- End wall of the box round a mine truck's brake resistor. One wall closes each end.
- Datum: the wall's lower front corner, on the deck.
- The box's front, roof and rear are one folded 4 mm steel sheet, 2,020 mm long and 720 mm high outside, with outer bends of 10 mm radius. The wall closes its open end. The roof has an opening of 1,620 x 1,280 mm under a raised lid, where hot air can leave too. The lid's end plate laps 40 mm down the wall's outer face and is welded to it.
- Two fans inside blow across the box, in through one wall and out through the other. Going down a ramp empty, the resistor gives off 1.9 MW; its full rating is 4.5 MW.
- The resistor is live, so nobody may reach in far. Its banks begin 320 mm behind the outboard wall, and its fans 140 mm behind the inboard one.
- Hot air, dust, rain.
- 100 a year.

The wall has to let air through and still keep people and stones out. With the air warming by 300 K, 1.9 MW needs about 5.3 m³/s, and the full 4.5 MW about 12.5 m³/s.

I cut 90 slots of 280 x 19 mm, in six columns of fifteen. They open 0.48 m², so the air enters at about 11 m/s going down empty, and at 26 m/s at full power. One large bare opening would breathe better, but would let an arm through.

So would fewer, higher slots. Eighteen of 560 x 47.5 mm would open as much, but ISO 13857 reckons with a reach of 850 mm through a slot over 40 mm high, and the live banks begin at 320 mm. Through a slot of up to 20 mm a hand reaches 120 mm at most, short of banks and fans. The slots are short to keep the bars between them stiff: a push of 250 N bends a bar by about 1.3 mm. At 560 mm long it would bend by 11 mm, and the gap would open past 20 mm. The slots don't keep fingers out, so the box still needs its warning signs and a dead link before anyone works there.

The strips between the columns, 57 mm wide, and the closed margins at top and bottom keep the sheet stiff. The outline is 2,020 x 720 mm with 10 mm top corners, to match the folded sheet's end for one continuous weld. At 4 mm, as thick as its neighbour, it welds without burning through. It stays flat and is laser cut from S355.

The model, in CadQuery:

```python
"""Grid box side."""

import cadquery as cq

SKIN = 4
GRID_BOX = (-3700, -2020, -1280, 740, 720)
GRID_L = GRID_BOX[3] - GRID_BOX[2]


def make_grid_box_side():
    """Its slots stay under 20 mm high, so that no hand reaches the live banks or the fans."""
    width, count, pitch = 280, 15, 38
    middle = 94 + (count - 1) * pitch / 2
    return (
        cq.Workplane("XY")
        .box(GRID_L, GRID_BOX[4], SKIN, centered=False)
        .edges("|Z and >Y")
        .fillet(10)
        .faces(">Z")
        .workplane(origin=(GRID_L / 2, middle, SKIN))
        .rarray(GRID_L / 6, pitch, 6, count)
        .rect(width, pitch / 2)
        .cutThruAll()
    )


result = make_grid_box_side()
```
